Behind the mast of a slewing turret hang a counterweight, a cabinet and an oil tank, about 0.65 t centred 0.55 m behind the slew axis, and two upright side members share them; this is the left one. From the slew axis and the turret plate's top, it meets that plate between 193 ahead and 193 behind, the mast's flat side wall from 135 ahead to 40 behind, and the underside of a deck 665 up, which begins 300 behind; the counterweight's wide part begins 565 behind, between 265 and 665 up. A valve block with valves, about 11 kg, sits on its outer face by two M8 screws, 26 behind and 392 up, and 194 behind and 448 up, and a light arm over a cable chain joins that face 20 to 110 ahead and 208 up. Four a year, in dust and spray.

A flat plate on edge is the stiffest way to carry weight out behind the mast, so I laser-cut one from S355 and weld it to the turret plate, the mast's wall and the deck. Its foot is 325 mm long. Half the load, 3.2 kN, acts about 0.53 m behind the foot's middle, and gives 1.7e6/(15 x 325²/6) = 6 MPa.

Strength therefore doesn't set the thickness. 15 mm is thread enough for the valve block's M8 screws, so there are no nuts behind the plate, where the mast's wall is close. The rear edge rises from the foot in a slope and widens under the deck to 560 behind the axis, 5 mm short of the counterweight. The inner corners are rounded at 60 mm.

The model, in build123d:

```python
"""Left cheek, drawn flat: x runs ahead from the slew axis, y up from the ground, with the turret plate's top at y = 230; z = 0 is the outer face."""

from build123d import *

SLEW_TOP = 205
TURRET_PLATE = 25
TURRET_TOP = SLEW_TOP + TURRET_PLATE
CHEEK, CHEEK_REAR = 15, -560
DECK_Z = 895
TURRET_VALVES_AT = (-110, 650)
MANIFOLD_BOLTS = [(-84, -28), (84, 28)]
HIGH = (Align.CENTER, Align.CENTER, Align.MAX)
FLIP = Rot(180, 0, 0)


def level(z):
    return Pos(0, 0, z)


def spots(place, points, flip=False):
    """Places at the points of a plane, facing its way or, flipped, the other."""
    return [place * Pos(*p) * (FLIP if flip else Pos()) for p in points]


def outline(*corners):
    """A face through corners (x, y) or (x, y, radius)."""
    with BuildSketch() as sketch:
        Polygon(*[c[:2] for c in corners], align=None)
        for x, y, radius in (c for c in corners if len(c) > 2):
            fillet(sketch.vertices().sort_by_distance((x, y, 0))[0], radius)
    return sketch.sketch


def drill(place, points, d, depth, flip=False):
    """Holes into the plane at place; flipped, they go the way that it faces."""
    with Locations(*spots(place, points, flip)):
        Cylinder(d / 2, depth, align=HIGH, mode=Mode.SUBTRACT)


def moved(points, x=0, y=0):
    return [(p[0] + x, p[1] + y) for p in points]


tapped = [(moved([(-u, v) for u, v in MANIFOLD_BOLTS], *TURRET_VALVES_AT), 8)]

with BuildPart() as part:
    extrude(outline((145, TURRET_TOP), (145, 470, 30), (-10, 640, 60), (-10, 780, 30), (-200, DECK_Z), (CHEEK_REAR, DECK_Z), (CHEEK_REAR, 560, 30), (-265, 470, 60), (-180, TURRET_TOP)), CHEEK)
    for points, thread in tapped:
        drill(level(CHEEK), points, thread, CHEEK)

result = part.part
```
